- Protects the shaft end of a servo motor from knocks and rust between factory and user, who pulls it off by hand.
- Shaft: 19 mm across, tip 35 mm in front of the mounting face, 1 mm chamfer. From 1 mm in front of the face it widens to 20 mm.
- A 6 mm wide key stands in it, from 32 to 7 mm in front of the face. Its top is 12 mm from the axis.
- At the root the shaft enters a 32 mm bore, with a rubber seal 0.5 mm behind the mounting face. The seal must not be touched.
- It must stay on in a parcel without tape or tools.
- 20,000 a year, thrown away after use, so every cent counts.

A cap that grips by its own stretch needs no second piece. LDPE is soft enough for that and cheap to mould. A 3 mm land near the closed end is bored 18.6 mm and stretches by 2 % on the 19 mm shaft. Beyond it the bore steps out to 19.1 mm and then opens with 0.6° of draft, so only the last few millimetres of the push are tight.

A hump along one side clears the key by about 0.6 mm at the top. The sleeve is 38.3 mm long and ends 1.7 mm short of the seal, so it covers all but the last 0.2 mm of the 19 mm length without touching rubber.

The wall is 1 mm, but 1.3 mm round the land and 1.5 mm beside the closed end. A 2 mm vent in the end of the hump lets air in as the cap is stripped off the mould's core. On the shaft no air would be trapped even without it, since the hump is open to the mouth and leaves a gap over the key.

Vent and mouth let damp air in too, so the cap alone does not stop rust. Before it goes on, the shaft end, key and all, is brushed with a rust preventive that dries to a film about 0.01 mm thick; the cap then keeps that film from being rubbed off. Oil would stay wet under the land and loosen its grip. The film covers the whole 19 mm length, with the 0.2 mm that the cap leaves out, and stops 1.5 mm short of the seal. Behind the land the bore has 0.05 mm of play all round, so it slides over the film without scraping it. The user wipes the film off with white spirit on a rag before fitting a coupling.

The part in CadQuery (millimetres):

```python
"""Shipping sleeve."""

import math
import cadquery as cq

LEAD_IN = 0.5
SHAFT_D = 19
SHAFT_OUT = 35
SHAFT_CHAMFER = 1
SLEEVE_FROM = -39.5
SLEEVE_TO = -1.2
SLEEVE_WALL = 1
SLEEVE_GRIP = 0.4  # on its land, which stretches by 2 %
SLEEVE_PLAY = 0.1  # leaves room for the dried film of rust preventive on the shaft
SLEEVE_LAND = 3
SLEEVE_DRAFT = 0.6
SLEEVE_EDGE_R = 1
HUMP_W = 8.2
HUMP_H = 13.5
HUMP_BACK = 1.2
VENT_D = 2
VENT_Y = 10.6
GATE_PIP = (1.2, 0.3)  # where the sprue is cut off


def lean(length, draft):
    return length * math.tan(math.radians(draft))


def hump_block(length, grow, radius, back):
    """A drafted block with rounded corners, from the mouth at z = length down to z = back."""
    width, height = HUMP_W + 2 * grow, HUMP_H + grow
    outline = cq.Sketch().rect(width, height).vertices().fillet(radius)
    return (
        cq.Workplane("XY", origin=(0, height / 2, length))
        .placeSketch(outline)
        .extrude(back - length, taper=SLEEVE_DRAFT)
    )


def sleeve_room():
    """The sleeve's inside: a short land that grips the shaft's tip, then draft; z = 0 is the closed end."""
    grip, tip, length = (SHAFT_D - SLEEVE_GRIP) / 2, -SHAFT_OUT - SLEEVE_FROM, SLEEVE_TO - SLEEVE_FROM
    land = tip + SHAFT_CHAMFER + SLEEVE_LAND
    stop, clear = tip + SHAFT_CHAMFER - SLEEVE_GRIP / 2, (SHAFT_D + SLEEVE_PLAY) / 2
    mouth = clear + lean(length - land, SLEEVE_DRAFT)
    room = (
        cq.Workplane("XZ")
        .polyline([
            (0, SLEEVE_WALL),
            (grip - 0.3, SLEEVE_WALL),
            (grip - 0.2, stop - 0.2),
            (grip, stop),
            (grip + lean(land - stop, SLEEVE_DRAFT), land),
            (clear, land + 1.5),
            (mouth, length - LEAD_IN),
            (mouth + 0.25, length),
            (0, length),
        ])
        .close()
        .revolve(360, (0, 0, 0), (0, 1, 0))
    )
    grow = lean(length, SLEEVE_DRAFT) - SLEEVE_WALL
    return room.union(hump_block(length, grow, 0.7, HUMP_BACK + SLEEVE_WALL))


length = SLEEVE_TO - SLEEVE_FROM
grow = lean(length, SLEEVE_DRAFT)

sleeve = (
    cq.Workplane("XY", origin=(0, 0, length))
    .circle(SHAFT_D / 2 + SLEEVE_WALL + grow)
    .extrude(-length, taper=SLEEVE_DRAFT)
    .faces("<Z").edges().fillet(SLEEVE_EDGE_R)
)
hump = hump_block(length, grow, 1.4, HUMP_BACK).faces("<Z").edges().fillet(SLEEVE_EDGE_R / 2)
pip = cq.Workplane("XY").circle(GATE_PIP[0] / 2).extrude(-GATE_PIP[1])
vent = (
    cq.Workplane("XY")
    .center(0, VENT_Y)
    .circle(VENT_D / 2)
    .extrude(HUMP_BACK + SLEEVE_WALL + 1)
)

result = sleeve.union(hump).union(pip).cut(sleeve_room()).cut(vent)
```
